Design the drive pulley of a linear module. Positions along the shaft are from the belt's middle.

- Belt: AT5, 46 mm wide. One turn must move it 205 mm.
- Torque 32 N m, in both directions. The strands pull with up to 1,980 and 1,000 N.
- Shaft: 25.98 mm in diameter, with a key 8 mm wide and 40 mm long that stands 3 mm out. It is pushed through after the pulley is in its housing.
- The shaft's collar, 31 mm in diameter, ends at -25.8 mm. On the other side, a bearing's inner ring, 32 mm outside, begins at +26.5 mm. The pulley fills the space between and must not touch the outer ring.
- Two sheet flanges, 1 mm thick with a 56.2 mm bore, stand 48 mm apart and must stay on for good.
- 3,000 a year.

205 mm at a 5 mm pitch makes 41 teeth, 64 mm over the tips. Toothed bar in 6061 already has the grooves, so each pulley is a slice, turned at both ends and broached for the key. Aluminium is strong enough: 32 N m at a 13 mm radius is 2,460 N, and on 32 mm of straight key, 3 mm high, that presses with 26 MPa.

The toothed face is 48 mm wide, 1 mm more than the belt on each side. Beyond it, a 56 mm seat centres each flange. A roller then sinks a groove into the end face and spreads a lip, 57.5 mm across, over the flange, so no screws can come loose.

A hub of 31 mm diameter stands out 0.7 mm on one side and touches only the bearing's inner ring. Both ends of the 26 mm bore have a 0.8 mm lead-in for the shaft.

The model, in CadQuery:

```python
"""Drive pulley."""

import math
import cadquery as cq

LEAD_IN = 0.4
TOOTH_H = 1.2
TOOTH_TIP = 2.5
TOOTH_FLANK = 25
TEETH, PULLEY_D, GROOVE_PLAY = 41, 64, 0.15
DRIVE_BEARING = (25, 32, 47, 12)  # 6005: bore, inner ring, outside, width
FAR_SEAT_Y = 38.5
PULLEY_BORE = 26
PULLEY_FACE = 48
COLLAR_D = 31
KEY_W = 8
KEY_HUB = 3.3
KEY_PLAY = 0.02
RIM_T = 1
RIM_SEAT_D = 56
STAKE_IN_D, STAKE_OUT_D, STAKE_H = 53, 57.5, 0.8  # lip that a roller spreads over the flange
PULLEY_L = PULLEY_FACE + 2 * (RIM_T + STAKE_H)
HUB_Y = FAR_SEAT_Y - DRIVE_BEARING[3]


def tan(degrees):
    return math.tan(math.radians(degrees))


def toothed_disc():
    """AT5 pulley section, with a groove on +x. The belt's tooth tips bear on the grooves' floors."""
    root, foot = PULLEY_D / 2 - TOOTH_H, (TOOTH_TIP + GROOVE_PLAY) / 2
    flare = TOOTH_H * tan(TOOTH_FLANK)
    inner, outer = foot - flare, foot + 2 * flare
    groove = [
        (-TOOTH_H, -inner),
        (2 * TOOTH_H, -outer),
        (2 * TOOTH_H, outer),
        (-TOOTH_H, inner),
        (-TOOTH_H, -inner),
    ]
    return (
        cq.Sketch()
        .circle(PULLEY_D / 2)
        .parray(root, 0, 360, TEETH)
        .polygon(groove, mode="s")
        .reset()
        .circle(root)
        .clean()
    )


def pulley_body(staked):
    """Teeth and flange seats. A roller sinks a groove in each face and spreads its metal over the flange."""
    groove = math.sqrt(STAKE_IN_D ** 2 + STAKE_OUT_D ** 2 - RIM_SEAT_D ** 2)
    seats = cq.Workplane("XY", origin=(0, 0, -PULLEY_L / 2)).circle(RIM_SEAT_D / 2).extrude(PULLEY_L)
    body = (
        cq.Workplane("XY", origin=(0, 0, -PULLEY_FACE / 2))
        .placeSketch(toothed_disc())
        .extrude(PULLEY_FACE)
        .union(seats)
    )
    if staked:
        for z in (-PULLEY_L / 2, PULLEY_L / 2 - STAKE_H):
            end = cq.Workplane("XY", origin=(0, 0, z))
            body = body.union(end.circle(STAKE_OUT_D / 2).extrude(STAKE_H))
            body = body.cut(end.circle(groove / 2).circle(STAKE_IN_D / 2).extrude(STAKE_H))
    return body


staked = True

pulley = (
    pulley_body(staked)
    .union(cq.Workplane("XY").circle(COLLAR_D / 2).extrude(HUB_Y))  # the hub bears on the far bearing's inner ring
    .cut(cq.Workplane("XY").circle(PULLEY_BORE / 2).extrude(2 * HUB_Y, both=True))
    .faces("<Z or >Z")
    .edges(cq.selectors.RadiusNthSelector(0))
    .chamfer(2 * LEAD_IN)
    .cut(
        cq.Workplane("XY").box(
            PULLEY_BORE / 2 + KEY_HUB, KEY_W + KEY_PLAY, 2 * HUB_Y, centered=(False, True, True)
        )
    )
)

result = pulley
```
